A motor steers a small delivery vehicle through a pinion that pushes this toothed bar sideways, 42 mm each way from the middle. From the bar's centre, plain plastic bushes with a 20.15 mm bore guide it from 24 to 80 mm on both sides. The pinion has module 1.5 and 18 teeth, and its axis is 22 mm from the bar's. A ball joint with an M10 stem, 14 mm long, screws into each end; its shoulder must meet the bush's outer end at full travel. Rubber bellows seal both ends, and air has to pass from one to the other through the bushes as the bar moves. The motor can push with 1.8 kN. 200 a year are wanted.

Ground 20 mm C45 bar already fits the bushes, so I turn only the ends. Each joint's shoulder sits on the bar's end and must reach the bush, 80 mm out, after 42 mm of travel. That makes the bar 2 x (80 + 42) = 244 mm long. Both ends are tapped M10, 17 mm deep for the 14 mm stems.

The pitch line lies 8.5 mm from the bar's axis, which with the pinion's 13.5 mm gives the 22 mm. 23 gaps cover about 107 mm, enough for 84 mm of travel and the mesh at both ends. If one tooth takes the whole 1.8 kN at its tip, 3.4 mm up, its root, 15 mm wide and 3.6 mm thick, sees about 190 MPa, which C45 bears. The teeth are induction hardened against wear. Cutting and hardening one side bows the bar, and the bushes leave it only 0.15 mm of play, so it is then straightened to within 0.05 mm.

A flat 0.6 mm deep runs along the whole bar. It leaves a channel through both bushes for the bellows' air. Blackening is enough inside the seals.

The part in build123d (millimetres):

```python
"""Rack."""

import math
from build123d import *

RACK_D = 20
RACK_HALF = 122
RACK_VENT = 0.6  # depth of the flat along the rack's top, over which air passes through the bushes from one bellows to the other
MODULE = 1.5
BACKLASH = 0.12
RACK_PITCH_LINE = RACK_D / 2 - MODULE
RACK_THREAD = 17
CUT = Mode.SUBTRACT
Z = Vector(0, 0, 1)
SIDES = (1, -1)


def tan(degrees):
    return math.tan(math.radians(degrees))


def side(x):
    """The plane at x whose sketches are drawn in y and z."""
    return Plane.YZ.offset(x)


def level(z):
    return Plane.XY.offset(z)


def outline(plane, corners):
    """A sketch through corners (u, v) or (u, v, radius)."""
    ends = []
    for before, corner, after in zip(corners[-1:] + corners[:-1], corners, corners[1:] + corners[:1]):
        p, radius = Vector(*corner[:2]), corner[2] if len(corner) > 2 else 0
        a, b = (Vector(*before[:2]) - p).normalized(), (Vector(*after[:2]) - p).normalized()
        half = math.radians(a.get_angle(b)) / 2
        run = radius / math.tan(half)
        ends.append((p + a * run, p + (a + b).normalized() * (radius / math.sin(half) - radius) if radius else None, p + b * run))
    with BuildSketch(plane) as sketch:
        with BuildLine():
            for (start, middle, end), following in zip(ends, ends[1:] + ends[:1]):
                if middle is not None:
                    ThreePointArc(start, middle, end)
                if (following[0] - end).length > 1e-6:
                    Line(end, following[0])
        make_face()
    return sketch.sketch


def rectangle(u0, u1, v0, v1, radius=0):
    return [(u0, v0, radius), (u1, v0, radius), (u1, v1, radius), (u0, v1, radius)]


def pad(plane, corners, depth, mode=Mode.ADD):
    extrude(outline(plane, corners), amount=depth, dir=plane.z_dir, mode=mode)


def block(x0, x1, y0, y1, z0, z1, radius=0, mode=Mode.ADD):
    pad(level(z0), rectangle(x0, x1, y0, y1, radius), z1 - z0, mode)


def rounds(plane, centres, diameter, depth, mode=Mode.ADD):
    with BuildSketch(plane) as sketch:
        with Locations(*centres):
            Circle(diameter / 2)
    extrude(sketch.sketch, amount=depth, dir=plane.z_dir, mode=mode)


def holes(plane, centres, diameter, depth):
    rounds(plane, centres, diameter, depth, CUT)


def turned(profile, plane=Plane.XY, mode=Mode.ADD):
    """Revolves corners (radius, height) about the plane's normal."""
    section = Plane(plane.origin, plane.x_dir, -plane.y_dir)
    revolve(outline(section, profile), Axis(plane.origin, plane.z_dir), mode=mode)


def ring(inner, outer, z0, z1, chamfer=0.0):
    """The section of a ring or, with no inner diameter, of a pin."""
    r, big = inner / 2, outer / 2
    return [(r, z0), (big - chamfer, z0), (big, z0 + chamfer), (big, z1 - chamfer), (big - chamfer, z1), (r, z1)] if chamfer else rectangle(r, big, z0, z1)


RACK_GAPS, ROOT_RADIUS = 23, 0.5  # the radius of the milling cutter's tips

pitch = math.pi * MODULE
with BuildPart() as rack:
    turned(ring(0, RACK_D, -RACK_HALF, RACK_HALF, 0.8), Plane.YZ)
    with BuildSketch(level(-RACK_D / 2)) as gaps:
        with GridLocations(pitch, 0, RACK_GAPS, 1):
            half = pitch / 4 + BACKLASH / 2
            Polygon(*[(s * (half + h * tan(20)), RACK_PITCH_LINE + h) for s, h in ((1, -1.25 * MODULE), (1, 3), (-1, 3), (-1, -1.25 * MODULE))], align=None)
        fillet(gaps.vertices().group_by(Axis.Y)[0], ROOT_RADIUS)
    extrude(gaps.sketch, amount=RACK_D, dir=Z, mode=CUT)
    block(-RACK_HALF, RACK_HALF, -RACK_D / 2, RACK_D / 2, RACK_D / 2 - RACK_VENT, RACK_D / 2, mode=CUT)
    for s in SIDES:
        holes(side(s * RACK_HALF), [(0, 0)], 10, -s * RACK_THREAD)

result = rack.part
```
